This piece joins everything in a 60 g indoor quadcopter, 100 a year: from the centre of its underside, nose toward -y, it holds four 8.5 mm motor cans at (±34, ±34), inserted from below until their tops stand 4 mm up, and guards 56 mm propellers turning 8.5 mm up, front left (+x) clockwise and neighbours opposite. A board of 20 x 33 x 0.8 mm (x, y) enters from below to sit 3 mm up on foam, a tray closes it with two 2 mm screws at (±16.5, 0), a rubber band hooks on at (±20, 0), an antenna wire needs holding at (27, 0), 10 mm above motor leads that pass about 2.4 mm below the underside, and a camera mount lies 10 mm up, held at (±15, ±7.3) by 1.6 mm ties pulling 7 N each. Motors lift 0.3 N each and pull down with 14 N in a fall; halls are at 10 to 30 °C.

A mould can't be repaid by 100 pieces, so I print this in PLA, upright and without supports. The ducts have 0.8 mm walls and a 57 mm throat, then flare to 69 mm lips that merge with their neighbours. The blades run in the flare, where about 1.9 mm of room forgives a flexing wall.

Three vanes carry each motor sleeve and lean along its swirl. The sleeve's 9 mm bore leaves a gap for silicone adhesive, which resists the fall. Three ribs, reamed to 8.43 mm, centre the can while it cures, and a ledge takes thrust.

The flare blocks the board from above, so four corners with 0.3 mm of play guide it up from below to sloping ledges. Side bars carry the screw bosses and headed pegs for the band. Beside each tie slot a gusset takes the load from the thin lip down to the duct's wall. An eye under the left web holds the antenna.

The model, in CadQuery:

```python
"""Frame. Four flared ducts, their stator vanes and motor sleeves, and the bay for the board."""

import math
import cadquery as cq

PITCH = 68
HALF = PITCH / 2
CW, CCW = -1, 1
ROTORS = {"front left": (1, -1, CW, -38), "front right": (-1, -1, CCW, 44), "rear right": (-1, 1, CW, 116), "rear left": (1, 1, CCW, 58)}
DUCT_H = 10
THROAT_R = 28.5
WALL = 0.8
LIP_R = 34.5
LIP_LAND = 1.1
LIP_EDGE = 0.3
FLARE_ANGLE = 57
FLARE_R = 5
WEB_T = 0.9
WEB_NOTCH_R = 2.5
SLEEVE_D = 11
SLEEVE_H, SLEEVE_EDGE_R = 4.5, 0.5
SLEEVE_BORE = 9  # silicone adhesive fills the gap: 70 mm2 hold a warm motor with some 30 N, and let go when it is twisted
RIB_BORE, RIB_W, RIB_H = 8.43, 2, 3  # three reamed ribs centre the 8.5 mm can of an 8520 motor, and grip it while the silicone cures
SLEEVE_SEAT, SLEEVE_MOUTH, SLEEVE_LEDGE = 4, 7.9, 0.2  # thrust and landings push the motor up against the ledge
LEAD_IN = 0.3
VANE_H = 2.5
VANE_T = 1.5
VANE_LEAN = 2.2
VANE_W = 3
BAY_PLAY = 0.3  # round the board, which floats on its foam until a plug or a crash pushes it against the bay's corners
CORNER_X, CORNER_Y, CORNER_WALL, CORNER_LEDGE = 6.5, 12.5, 1.6, 1.5
BAR_X, BAR_W, BAR_H = 18.5, 1.6, 2.5
SCREW_X, BOSS_D, BOSS_H, BOSS_PILOT = 16.5, 5, 4.6, 1.6
PEG_L, PEG_W = 2.2, 6
PEG_HEAD_L, PEG_HEAD_W = 1.2, 9
GUSSET_ANGLE, GUSSET_FOOT, GUSSET_T = 61, 2.5, 0.9
EYE_X, EYE_Z, EYE_T, EYE_SILL, EYE_SLOT = 27, 8.3, 0.8, 10.4, 1.6
EAR_X = 15
SLOT_Y = 7.3
SLOT_L, SLOT_W = 2.1, 1.2  # for 1.6 mm cable ties
BOARD_W, BOARD_L, BOARD_T, BOARD_CORNER_R = 20, 33, 0.8, 2.5
FOAM_T = 3

slope = math.tan(math.radians(FLARE_ANGLE))
outer_r, land_r, mid_r = THROAT_R + WALL, LIP_R - LIP_LAND, THROAT_R + WALL / 2
inner_knee = (THROAT_R, DUCT_H - (land_r - THROAT_R) / slope)
outer_knee = (outer_r, DUCT_H - LIP_EDGE - (LIP_R - outer_r) / slope)
wall = (
    cq.Sketch()
    .polygon([(THROAT_R, 0), (outer_r, 0), outer_knee, (LIP_R, DUCT_H - LIP_EDGE), (LIP_R, DUCT_H), (land_r, DUCT_H), inner_knee, (THROAT_R, 0)])
    .vertices(cq.selectors.NearestToPointSelector((*inner_knee, 0)))
    .fillet(FLARE_R)
    .reset()
    .vertices(cq.selectors.NearestToPointSelector((*outer_knee, 0)))
    .fillet(FLARE_R - WALL)
    .reset()
)
duct = cq.Workplane("XZ").placeSketch(wall).revolve(360, (0, 0, 0), (0, 1, 0))

sleeve = cq.Workplane().circle(SLEEVE_D / 2).extrude(SLEEVE_H).faces(">Z").edges().fillet(SLEEVE_EDGE_R)

# The board comes straight up between four corners, which square it, and whose ledges stop it
throats = cq.Workplane().rarray(PITCH, PITCH, 2, 2).circle(mid_r).extrude(DUCT_H)
corner_h = FOAM_T + BOARD_T + CORNER_LEDGE
bay = [(0, BAY_PLAY + 2 * LEAD_IN), (2 * LEAD_IN, BAY_PLAY), (FOAM_T + BOARD_T, BAY_PLAY), (corner_h, BAY_PLAY - CORNER_LEDGE)]
sections = [
    cq.Sketch()
    .rect(BOARD_W + 2 * grow, BOARD_L + 2 * grow)
    .vertices()
    .fillet(BOARD_CORNER_R + grow)
    .reset()
    .moved(cq.Location(cq.Vector(0, 0, z)))
    for z, grow in bay
]
corners = (
    cq.Workplane()
    .rect(2 * SCREW_X, BOARD_L + 2 * (BAY_PLAY + CORNER_WALL))
    .extrude(corner_h)
    .cut(cq.Workplane().rect(2 * CORNER_X, PITCH).extrude(corner_h))
    .cut(cq.Workplane().rect(PITCH, 2 * CORNER_Y).extrude(corner_h))
    .cut(throats)
    .cut(cq.Workplane().placeSketch(*sections).loft(ruled=True))
)

frame = cq.Workplane()
for sx, sy, _, _ in ROTORS.values():
    turn = math.degrees(math.atan2(sy, sx))
    frame = frame.union(duct.rotate((0, 0, 0), (0, 0, 1), turn).translate((sx * HALF, sy * HALF, 0)))

# Webs where two lips meet
notch_at = math.sqrt((LIP_R + WEB_NOTCH_R) ** 2 - HALF**2)
web = (
    cq.Workplane("XY", origin=(HALF, 0, DUCT_H))
    .polyline([(notch_at, 0), (0, HALF), (-notch_at, 0), (0, -HALF)])
    .close()
    .extrude(-WEB_T)
    .cut(
        cq.Workplane("XY", origin=(HALF, 0, DUCT_H))
        .pushPoints([(-notch_at, 0), (notch_at, 0)])
        .circle(WEB_NOTCH_R)
        .extrude(-WEB_T)
    )
    .cut(
        cq.Workplane("XY", origin=(HALF, 0, DUCT_H))
        .pushPoints([(0, -HALF), (0, HALF)])
        .circle(land_r + 0.1)
        .extrude(-WEB_T)
    )
)
for turn in (0, 90, 180, 270):
    frame = frame.union(web.rotate((0, 0, 0), (0, 0, 1), turn))

# Vanes lie along the swirl of the downwash: one to the outer wall, two on to the neighbouring motors
for sx, sy, spin, _ in ROTORS.values():
    foot = spin * VANE_LEAN / 2
    vane = (
        cq.Sketch()
        .polygon([
            (foot - VANE_T / 2, 0),
            (foot + VANE_T / 2, 0),
            (-foot + VANE_T / 2, VANE_H),
            (-foot - VANE_T / 2, VANE_H),
            (foot - VANE_T / 2, 0),
        ])
        .rect(VANE_W, 2 * VANE_H, mode="i")
    )
    for way, length in (((sx, sy, 0), mid_r), ((-sx, 0, 0), HALF), ((0, -sy, 0), HALF)):
        section = cq.Plane(origin=(sx * HALF, sy * HALF, 0), xDir=(-way[1], way[0], 0), normal=way)
        frame = frame.union(cq.Workplane(section).placeSketch(vane).extrude(length))

# Motor sleeves: a chamfer centres the can under the ledge, and the wall springs between three ribs
ledge_r = SLEEVE_MOUTH / 2 + SLEEVE_LEDGE
bevel = SLEEVE_BORE / 2 - ledge_r
bore = (
    cq.Workplane("XZ")
    .polyline([
        (0, 0),
        (SLEEVE_BORE / 2, 0),
        (SLEEVE_BORE / 2, SLEEVE_SEAT - bevel),
        (ledge_r, SLEEVE_SEAT),
        (SLEEVE_MOUTH / 2, SLEEVE_SEAT),
        (SLEEVE_MOUTH / 2, SLEEVE_H),
        (0, SLEEVE_H),
    ])
    .close()
    .revolve(360, (0, 0, 0), (0, 1, 0))
)
ribs = (
    cq.Workplane()
    .polarArray(SLEEVE_BORE / 2, 0, 360, 3)
    .rect(WALL + LEAD_IN, RIB_W)
    .extrude(RIB_H)
    .cut(cq.Workplane().circle(RIB_BORE / 2).extrude(RIB_H))
)
lead_in = cq.Workplane(obj=cq.Solid.makeCone(SLEEVE_BORE / 2 + LEAD_IN / 3, SLEEVE_BORE / 2 - LEAD_IN, LEAD_IN * 4 / 3))
for sx, sy, _, _ in ROTORS.values():
    centre = (sx * HALF, sy * HALF, 0)
    turn = math.degrees(math.atan2(-sy, -sx))
    frame = (
        frame.union(sleeve.translate(centre))
        .cut(bore.translate(centre))
        .union(ribs.rotate((0, 0, 0), (0, 0, 1), turn).translate(centre))
        .cut(lead_in.translate(centre))
    )

frame = frame.union(corners)

# Side bars with headed pegs for the battery band
peg_head = (
    cq.Workplane(origin=(BAR_X + BAR_W / 2 + PEG_L + PEG_HEAD_L / 2, 0, 0))
    .rect(PEG_HEAD_L, PEG_HEAD_W)
    .extrude(BAR_H)
    .edges("|Z")
    .fillet(PEG_HEAD_L / 3)
)
bar = (
    cq.Workplane(origin=(BAR_X, 0, 0))
    .rect(BAR_W, 2 * CORNER_Y)
    .extrude(BAR_H)
    .union(cq.Workplane(origin=(BAR_X + (BAR_W + PEG_L) / 2, 0, 0)).rect(PEG_L, PEG_W).extrude(BAR_H))
    .union(peg_head)
    .cut(throats)
)
frame = frame.union(bar).union(bar.rotate((0, 0, 0), (0, 0, 1), 180))

# Bosses for the tray's screws
for x in (-SCREW_X, SCREW_X):
    frame = (
        frame.union(cq.Workplane(origin=(x, 0, 0)).circle(BOSS_D / 2).extrude(BOSS_H))
        .cut(cq.Workplane(origin=(x, 0, 0)).circle(BOSS_PILOT / 2).extrude(BOSS_H))
        .cut(cq.Workplane(obj=cq.Solid.makeCone(BOSS_PILOT / 2 + LEAD_IN, BOSS_PILOT / 2, LEAD_IN)).translate((x, 0, 0)))
    )

# A gusset under the lip beside each tie takes a blow on the camera mount down to the duct's wall
across, along = math.cos(math.radians(GUSSET_ANGLE)), math.sin(math.radians(GUSSET_ANGLE))
for sx, sy, _, _ in ROTORS.values():
    gusset = (
        cq.Workplane(cq.Plane(origin=(sx * HALF, sy * HALF, 0), xDir=(-sx * across, -sy * along, 0), normal=(-sy * along, sx * across, 0)))
        .polyline([(mid_r, GUSSET_FOOT), (LIP_R - LIP_LAND / 2, DUCT_H - LIP_EDGE), (outer_r, (inner_knee[1] + outer_knee[1]) / 2)])
        .close()
        .extrude(GUSSET_T / 2, both=True)
    )
    frame = frame.union(gusset)

# An eye under the left web keeps the antenna 10 mm above the motors' leads
sill = EYE_Z - EYE_SLOT / 2 - EYE_T
eye = (
    cq.Workplane("YZ", origin=(EYE_X, 0, 0))
    .polyline([(-EYE_SILL / 2, sill), (EYE_SILL / 2, sill), (EYE_SLOT, DUCT_H - WEB_T / 2), (-EYE_SLOT, DUCT_H - WEB_T / 2)])
    .close()
    .moveTo(0, EYE_Z)
    .rect(EYE_SLOT, EYE_SLOT)
    .extrude(EYE_T / 2, both=True)
)
frame = frame.union(eye)

# Slots for the camera mount's ties
slots = (
    cq.Workplane("XY", origin=(0, 0, DUCT_H))
    .rarray(2 * EAR_X, 2 * SLOT_Y, 2, 2)
    .rect(SLOT_L, SLOT_W)
    .extrude(-DUCT_H / 2)
)
frame = frame.cut(slots)

result = frame
```
